This is the robot's bottom frame member. Datum: floor below the robot's centre; x across, y rearward, z up, mm.

- Castors: seats at z 96, M10 from above, (±125, ±168).
- Wheel posts: stand on z 39 at (±109, ±36), M6 from below. Wheels Ø140 × 44 at x ±170, their brakes (Ø88, from |x| 125) and axle clamps (|x| 94–124, |y| < 22) leave downward.
- Battery 128 × 158 × 165: centre (0, 12), underside z 33, leaves downward; leads rise behind it. M4 at (±90, 12±52) and (±74, 12±52).
- Deck pillars: on z 102, M6, (±148, −115) and (±148, 203).
- Covers: M4, (±20, ±215).
- M3 patterns on z 102: 142×60 at (0, −174); 84×62 at (66, 155); 32×65 at (−162, 151); 140×90 at (−62, 165); downward-looking sensors, 28 apart, (±60, ±222).

Outline limit 410 × 490, R75. The castors carry 500 N together. 2,000 a year.

The castors need their seats at 96 mm while the battery and posts want to sit low, so the pan is one plate bent four times: a well between two raised bays. Laser cutting and a press brake make it without special tools.

I use 6 mm mild steel. It takes M3 and M4 threads directly, and it has to survive its own cut-outs. The battery opening is 130 mm wide and runs through the rear bend; the wheel openings start at x = 122 and the axle ways at x = 90. Beside the axle only two strips 25 mm wide remain.

If the deck gave no help and all the load hung in the middle, half the castor load at its longest lever would give 250 × 192 = 48,000 N mm. Over 2 × 25 × 6² / 6 = 300 mm³ that is 160 MPa, below the steel's 235.

A slot at the top of the rear wall passes the battery leads. Notches at the ends let the floor sensors look down.

The underside's cut edges, other than those of screw holes, are broken by 0.3 mm after laser cutting, before the pan is painted. Whoever changes the battery or a wheel reaches past them and could be cut if they were left sharp.

CAD program (FreeCAD, mm):

```python
"""Chassis pan."""

import FreeCAD as App
import Part
from FreeCAD import Vector

BOTH = (1, -1)
CLEAR = {6: 6.6, 10: 10.5}
HALF_W, HALF_D, CORNER = 205, 245, 75
LUG_Y = 215
LUG_SCREWS = 40
PAN_T, PAN_Z, BAY_Z = 6, 39, 102  # top of the well's floor and of the two bays
PAN_BEND = 8  # inner radius
WELL_FRONT, WELL_BACK, WELL_X = -88, 92, 122
PAN_INSET, WHEEL_WELL_Y, AXLE_WAY_X, AXLE_WAY_Y, WAY_CORNER = 16, (-106, 110), 90, (-24, 24), 3
PAN_BREAK = 0.3  # the underside's cut edges, which a hand meets, are broken by this much
DECK_Z = 202
PILLARS = [(s * 148, y) for y in (-115, 203) for s in BOTH]
SLIDER_X = 109
POST_PITCH = 72
POSTS = [(s * SLIDER_X, k * POST_PITCH / 2) for s in BOTH for k in BOTH]
CASTOR_X, CASTOR_Y = 125, 168
CASTORS = [(s * CASTOR_X, y) for y in (-CASTOR_Y, CASTOR_Y) for s in BOTH]
BATTERY = (128, 158, 165)
BATTERY_PLAY = 1
BATTERY_Y = WELL_BACK - BATTERY_PLAY - BATTERY[1] / 2
LEAD_WAY = (52, 48, 6)
BAR_PITCH = 104
BAR_SCREWS = 180
HATCH_SCREWS = (148, BAR_PITCH)
BOARD_EDGE = 5
POWER_BOARD, POWER_BOARD_AT = (150, 100), (-62, 165)
# boxed units on 3 mm foot plates: width and depth between screws, and centre
DRIVER = (142, 60, (0, -174))
COMPUTER = (84, 62, (66, 155))
RESERVE = (32, 65, (-162, 151))
SENSOR_SCREWS = 28
CLIFF_X, CLIFF_Y, CLIFF_WINDOW = 60, 222, (14, 24, 3)  # 84 from the swivels, whose wheels sweep 66
CLIFFS = [(s * CLIFF_X, y) for y in (-CLIFF_Y, CLIFF_Y) for s in BOTH]


def corners(width, depth, about=(0, 0)):
    return [(about[0] + i * width / 2, about[1] + k * depth / 2) for i in BOTH for k in BOTH]


def board_holes(size, about=(0, 0)):
    return corners(size[0] - 2 * BOARD_EDGE, size[1] - 2 * BOARD_EDGE, about)


BAY_SCREWS = [hole for unit in (DRIVER, COMPUTER, RESERVE) for hole in corners(*unit)]
BAY_SCREWS += [(x + s * SENSOR_SCREWS / 2, y) for x, y in CLIFFS for s in BOTH]


def rounded_block(width, depth, radius, about=(0, 0), z=0, height=DECK_Z):
    """Upright block with rounded corners, centred about a point in plan."""
    block = Part.makeBox(width, depth, height, Vector(about[0] - width / 2, about[1] - depth / 2, z))
    uprights = [e for e in block.Edges if abs(e.CenterOfMass.z - z - height / 2) < 1e-4]
    return block.makeFillet(radius, uprights)


def round_bends(sheet, radius, bends):
    """Round the sheet's edges along x that pass through the (y, z) points."""
    edges = [e for e in sheet.Edges
             if any(e.CenterOfMass.distanceToPoint(Vector(0, y, z)) < 1e-4 for y, z in bends)]
    return sheet.makeFillet(radius, edges)


def folded_pan(width):
    """Bent sheet with a well between two bays, width wide about the YZ plane."""
    front, back = WELL_FRONT - PAN_T, WELL_BACK + PAN_T
    floor, bay = PAN_Z - PAN_T, BAY_Z - PAN_T
    top = [(-HALF_D, BAY_Z), (WELL_FRONT, BAY_Z), (WELL_FRONT, PAN_Z),
           (WELL_BACK, PAN_Z), (WELL_BACK, BAY_Z), (HALF_D, BAY_Z)]
    under = [(HALF_D, bay), (back, bay), (back, floor), (front, floor), (front, bay), (-HALF_D, bay)]
    points = [Vector(-width / 2, y, z) for y, z in top + under]
    section = Part.Face(Part.makePolygon(points + points[:1]))
    sheet = section.extrude(Vector(width, 0, 0))
    sheet = round_bends(sheet, PAN_BEND, [top[2], top[3], under[1], under[4]])
    return round_bends(sheet, PAN_BEND + PAN_T, [top[1], top[4], under[2], under[3]])


threads = {3: board_holes(POWER_BOARD, POWER_BOARD_AT) + BAY_SCREWS,
           4: [*corners(LUG_SCREWS, 2 * LUG_Y), *corners(BAR_SCREWS, BAR_PITCH, (0, BATTERY_Y)), *corners(*HATCH_SCREWS, (0, BATTERY_Y))]}

# the robot's rounded outline, drawn in by the inset
outline = rounded_block(2 * (HALF_W - PAN_INSET), 2 * (HALF_D - PAN_INSET), CORNER - PAN_INSET)
pan = folded_pan(2 * HALF_W).common(outline)

# the battery comes out downward; its opening runs through the rear bend
opening_w, opening_top = BATTERY[0] + 2 * BATTERY_PLAY, PAN_Z + 28
opening_y = BATTERY_Y - BATTERY[1] / 2 - BATTERY_PLAY
opening = Part.makeBox(opening_w, HALF_D, 2 * opening_top, Vector(-opening_w / 2, opening_y, -opening_top))
opening = opening.makeFillet(3, [e for e in opening.Edges if abs(e.CenterOfMass.y - opening_y - HALF_D / 2) < 1e-4])
cuts = [opening]

# way for the battery's leads
cuts.append(rounded_block(*LEAD_WAY, (0, WELL_BACK), BAY_Z - 22, BAY_Z))

for x, (front, back) in ((WELL_X, WHEEL_WELL_Y), (AXLE_WAY_X, AXLE_WAY_Y)):  # a wheel, its axle and its cap come out downward
    for s in BOTH:
        cuts.append(rounded_block(100, back - front, WAY_CORNER, (s * (x + 50), (front + back) / 2)))
for point in corners(2 * CLIFF_X, 2 * (HALF_D - PAN_INSET)):
    cuts.append(rounded_block(*CLIFF_WINDOW, point))
for d, points in [(CLEAR[6], PILLARS + POSTS), (CLEAR[10], CASTORS), *threads.items()]:
    for x, y in points:
        cuts.append(Part.makeCylinder(d / 2, DECK_Z, Vector(x, y, 0)))
pan = pan.cut(cuts)

# under the well and the bays, less the lines where bends begin
rims = [e for e in pan.Edges
        if isinstance(e.Curve, Part.Line)
        and any(all(abs(v.Z - z) < 1e-4 for v in e.Vertexes) for z in (PAN_Z - PAN_T, BAY_Z - PAN_T))
        and all(abs(e.CenterOfMass.y - y) > PAN_T / 2 + PAN_BEND + 0.1
                for y in (WELL_FRONT - PAN_T / 2, WELL_BACK + PAN_T / 2))]
foot = Vector(0, WELL_BACK + PAN_T, BAY_Z - 22)
slot_foot = min(pan.Edges, key=lambda e: e.CenterOfMass.distanceToPoint(foot))  # of the leads' way, in the rear wall
pan = pan.makeChamfer(PAN_BREAK, [*rims, slot_foot])  # runs on round the corners and bends; screw holes stay as cut

result = pan
Part.show(result)
```
